Seven radiant heaters, 1,290 W each, shine through two glass-ceramic panes, one above the other, and this frame holds the panes and lifts off by hand for cleaning. Two upright strips, 8 mm wide and welded inside its sides 7.4 mm behind its front face, keep the panes from falling out at the back. A tie welded across its top, behind the panes, has holes for two screws that reach 11 mm below the ceiling; they keep the frame from tipping forward, and are taken out before it is lifted. Each pane with its edge tape is 239 mm wide, 558 mm tall and 6 mm thick, and the pair weighs 2.7 kg; the frame stands on a floor with two 5 mm pegs, 5 mm high, 80 mm to either side of the middle and 16 mm behind its front face, under a ceiling 1,123 mm above that floor. The heaters, 234 mm wide, begin 45 mm up and 10.5 mm behind the front face, the room is 247 mm wide, and 120 frames are needed a year.

To come off, once the two screws are out, the frame must rise over its pegs and still fit under the ceiling. I make it 1,117.2 mm tall: it can lift 5.8 mm, and the pegs are 5. Its 5.5 mm holes drop over them easily.

It is 1.2 mm 304, which stands the heat, laser-cut and folded. The sides turn back 10 mm, outside the panes, and end 0.5 mm short of the heaters. The foot turns back 24 mm, below the heaters, to reach the pegs and carry the glass. The top stays open, so a pane slides out upward.

Two openings 226 mm wide let the heat through and leave 6.5 mm of steel over each pane's side edges. A 12 mm bar between them covers the joint of the two panes and ties the long sides together. The outer corners of the openings have 8 mm radii.

CAD program (CadQuery, mm):

```python
"""Window frame. z = 0 lies 3 mm below the floor on which it stands; y runs back from its front face."""

import cadquery as cq

CLEAR = {3: 3.4, 4: 4.5, 5: 5.5, 6: 6.6, 8: 9, 10: 10.5, 12: 13.5}  # clearance holes
THIN = 1.2
GRILL_H = 1128
BOTTOM_T = 3
TOP_T = 2
FRAME_HALF = 122
WINDOW_HALF = 113
WINDOW_Z = (43, 1085)
CROSSBAR = 12
BANK_MID = (BOTTOM_T + GRILL_H - TOP_T) / 2
PANE = (FRAME_HALF - 2.5, 279)
WINDOW_TOP = BOTTOM_T + THIN + 4 * PANE[1]
FRAME_FLANGE = 24
FRAME_SCREWS = [(-80, 16), (80, 16)]


def window(bottom, top, bottom_radius, top_radius):
    return (
        cq.Workplane("XY")
        .box(2 * WINDOW_HALF, THIN, top - bottom, centered=(True, False, False))
        .edges("|Y").edges("<Z").fillet(bottom_radius)
        .edges("|Y").edges(">Z").fillet(top_radius)
        .translate((0, 0, bottom))
    )


bend = 2 * THIN

# front with its two side flanges
sides = (
    cq.Workplane("XY", origin=(0, 0, BOTTOM_T + bend))
    .moveTo(-FRAME_HALF, 10)
    .lineTo(-FRAME_HALF, bend)
    .tangentArcPoint((bend, -bend))
    .lineTo(FRAME_HALF - bend, 0)
    .tangentArcPoint((bend, bend))
    .lineTo(FRAME_HALF, 10)
    .lineTo(FRAME_HALF - THIN, 10)
    .lineTo(FRAME_HALF - THIN, bend)
    .tangentArcPoint((-THIN, -THIN))
    .lineTo(bend - FRAME_HALF, THIN)
    .tangentArcPoint((-THIN, THIN))
    .lineTo(THIN - FRAME_HALF, 10)
    .close()
    .extrude(WINDOW_TOP - BOTTOM_T - bend)
)

# front with its bottom flange
foot = (
    cq.Workplane("YZ")
    .moveTo(0, WINDOW_TOP)
    .lineTo(0, BOTTOM_T + bend)
    .tangentArcPoint((bend, -bend))
    .lineTo(FRAME_FLANGE, BOTTOM_T)
    .lineTo(FRAME_FLANGE, BOTTOM_T + THIN)
    .lineTo(bend, BOTTOM_T + THIN)
    .tangentArcPoint((-THIN, THIN))
    .lineTo(THIN, WINDOW_TOP)
    .close()
    .extrude(FRAME_HALF - bend, both=True)
)

low, high = BANK_MID - CROSSBAR / 2, BANK_MID + CROSSBAR / 2
screw_holes = (
    cq.Workplane("XY")
    .pushPoints(FRAME_SCREWS)
    .circle(CLEAR[5] / 2)
    .extrude(BOTTOM_T + THIN)
)

result = (
    sides.union(foot)
    .cut(window(WINDOW_Z[0], low, 8, 1))
    .cut(window(high, WINDOW_Z[1], 1, 8))
    .cut(screw_holes)
)
```
